An air cylinder's piston needs a soft stop in each end cover: two per cylinder, 40,000 a year. Zero is the cover's inner end face, positive towards the piston.

The cover offers a recess of 19 mm diameter with its floor at -2.25 mm. At the floor it widens to 20 mm over a height of 1.3 mm. A 12.2 mm hole in the middle brings the air, fed by a 3 mm drilling. A 10 mm rod, or a nut 11.5 mm over its corners, passes through the stop.

The piston has a flat face in a 25 mm bore. It arrives at up to 500 mm/s with 0.6 kg behind it and up to 491 N of thrust, and must first touch the stop 0.5 to 1 mm short of the cover. It must start again at 2 bar against about 15 N of friction. Fitting is by hand, without glue. Temperature -10 to 60 °C, with some grease.

TPU of 95 Shore A is springy, tough and stands grease, and a ring this simple moulds in one shot.

The ring is 19 mm outside, 13 inside and 3 mm thick, so it stands 0.75 mm proud of the cover. A bead of 19.8 mm round its foot snaps into the wider part of the recess. The bead's sloped lower edge squeezes it past the 19 mm mouth, 0.4 mm a side.

A plain face would seal against the piston. Round the rod, air would then reach only 54 mm², which gives 11 N at 2 bar, less than the friction. Four slots 2.5 mm wide and 0.75 mm deep cross the face and let air out to the full bore. Together they open 7.5 mm², about the same as the 3 mm drilling. The remaining 121 mm² of face carries the thrust at 491 / 121 = 4 MPa. Life under repeated blows is to be tested.

CAD program (OpenSCAD, mm):

```openscad
// Bumper. z = 0 is its foot, on the recess floor 2.25 mm below the cover's inner end face; +z points to the piston.

$fn = 96;

bumper_d = 19;  // 95 Shore A
bumper_bore = 13;
bumper_h = 3;
bumper_proud = 0.75;
bead_d = 19.8;  // snaps into the cover's undercut
bead_h = 1.2;
bead_lead = 0.7;
air_slots = 4;  // let air onto the whole piston while it lies on the bumper
air_slot_w = 2.5;
eps = 0.01;

// The ring with its bead, as (radius, z) corners.
module ring() {
    rotate_extrude()
        polygon([
            [bumper_bore / 2, 0],
            [bumper_d / 2, 0],
            [bead_d / 2, bead_lead],
            [bead_d / 2, bead_h],
            [bumper_d / 2, bead_h],
            [bumper_d / 2, bumper_h],
            [bumper_bore / 2, bumper_h]
        ]);
}

module air_slot() {
    translate([bumper_d / 4, -air_slot_w / 2, bumper_h - bumper_proud])
        cube([bumper_d / 2, air_slot_w, bumper_proud + eps]);
}

difference() {
    ring();
    for (i = [0 : air_slots - 1])
        rotate([0, 0, i * 360 / air_slots])
            air_slot();
}
```
